Close the open end of a motor housing in a robot's shoulder, carry the rotor's second bearing, and give a brake and a circuit board their footing. Take the housing's end face as zero, outward positive. The housing has a 64 mm bore and three M2.5 threads on a 71 mm circle at 60°, 180° and 300°. Windings, no closer than 20.5 mm to the axis, end at −1.3 mm and the rotor at −3.8 mm; the bearing, 24 mm outside and 5 mm wide, lies from −3.5 to 1.5 mm. The 50 mm brake, 1.2 N m, has two M2.5 screws on a 56 mm circle at 120° and 240°, and the board has three on a 57 mm circle, in line with the housing's. The brake's foot may stand 3 mm out at most. Yearly need: 60.

Three units hang on this one plate, and the bearing must line up with the one at the housing's far end. A 63.96 mm spigot, 1 mm deep, centres it in the housing's bore.

I mill it from 7075. The plate is 2.5 mm thick, which keeps the brake inside its limit, and follows the housing with a 67.4 mm disc and three 7 mm lobes. Brake and board screws fall within the spigot, so their threads run through 3.5 mm instead of 2.5. The brake loads them lightly: 1.2 N m over 56 mm is 21 N a screw.

The bearing is wider than the plate, so a 28 mm boss reaches 3.5 mm inward inside the ring of windings. It stops 0.3 mm short of the rotor. A 1 mm lip with a 21.5 mm hole backs the bearing, and the spigot's face clears the windings by 0.3 mm.

The part in FreeCAD (millimetres):

```python
"""Shoulder brake plate. The housing's end face is z = 69 here, and outward is +z."""

import FreeCAD as App
import Part
from FreeCAD import Vector
from math import acos, cos, degrees, radians, sin

CUP_FOOT = 10
BOARD_CIRCLE = 57
LOBES = (60, 180, 300)
CLEAR = {2.5: 2.9}


def polar(r, angle, z=0):
    return Vector(r * cos(radians(angle)), r * sin(radians(angle)), z)


def circle_of(d, angles):
    return [polar(d / 2, a) for a in angles]


def rod(d, start, end, at=Vector(0, 0, 0)):
    return Part.makeCylinder(d / 2, end - start, at + Vector(0, 0, start))


def lobed(d, lobe, circle, angles, r, z):
    """A disc with screw lobes blended into it."""
    disc_r, lobe_r, lobe_at = d / 2, lobe / 2, circle / 2
    # the blend's centre lies disc_r + r from the disc's centre and lobe_r + r from the lobe's
    blend_at = disc_r + r
    turn = degrees(acos((blend_at**2 + lobe_at**2 - (lobe_r + r) ** 2) / (2 * blend_at * lobe_at)))

    def blend(a, side):
        """Points on the disc, on the middle of the blend and on the lobe."""
        centre, middle = polar(blend_at, a + side * turn, z), polar(lobe_at, a, z)
        on_disc = polar(disc_r, a + side * turn, z)
        on_lobe = centre + (middle - centre) * (r / (lobe_r + r))
        inward = (on_disc - centre) + (on_lobe - centre)
        return on_disc, centre + inward * (r / inward.Length), on_lobe

    edges = []
    for a, following in zip(angles, angles[1:] + (angles[0] + 360,)):
        first, last = blend(a, -1), blend(a, 1)
        edges += [
            Part.Arc(*first).toShape(),
            Part.Arc(first[2], polar(lobe_at + lobe_r, a, z), last[2]).toShape(),
            Part.Arc(last[2], last[1], last[0]).toShape(),
            Part.Arc(last[0], polar(disc_r, (a + following) / 2, z), polar(disc_r, following - turn, z)).toShape(),
        ]
    return Part.Face(Part.Wire(edges))


def lead_in(d, z, outward=1, size=0.5):
    """A chamfer at the mouth of a milled bore."""
    return Part.makeCone(d / 2 + size, d / 2, size, Vector(0, 0, z), Vector(0, 0, -outward))


mounting, width = 24, 10
stator, stack = 64, 16
brake = 50
spline_at = CUP_FOOT + mounting  # the set's mounting distance, from the cup's foot to the circular spline
carrier_at = spline_at + width
stack_at = carrier_at + 5.5
stack_end = stack_at + stack
carrier_end, brake_at = stack_end + 3.5, stack_end + 6
lobe_circle = stator + 7

plate = lobed(stator + 3.4, 7, lobe_circle, LOBES, 3.5, carrier_end).extrude(Vector(0, 0, brake_at - carrier_end))
plate = plate.fuse(rod(stator - 0.04, carrier_end - 1, carrier_end))
plate = plate.fuse(rod(28, stack_end, carrier_end)).removeSplitter()

cuts = [
    rod(24, stack_end, stack_end + 5),  # seat for 6802
    rod(21.5, stack_end, brake_at),
    lead_in(24, stack_end, -1, 0.4),
]
# clearance holes for the plate's screws
cuts += [rod(CLEAR[2.5], carrier_end, brake_at, at) for at in circle_of(lobe_circle, LOBES)]
# tapped holes for the brake's and the board's screws
cuts += [rod(2.5, brake_at - 3.5, brake_at, at) for at in circle_of(brake + 6, (120, 240))]
cuts += [rod(2.5, brake_at - 3.5, brake_at, at) for at in circle_of(BOARD_CIRCLE, LOBES)]
for tool in cuts:
    plate = plate.cut(tool)

result = plate.removeSplitter()
Part.show(result)
```
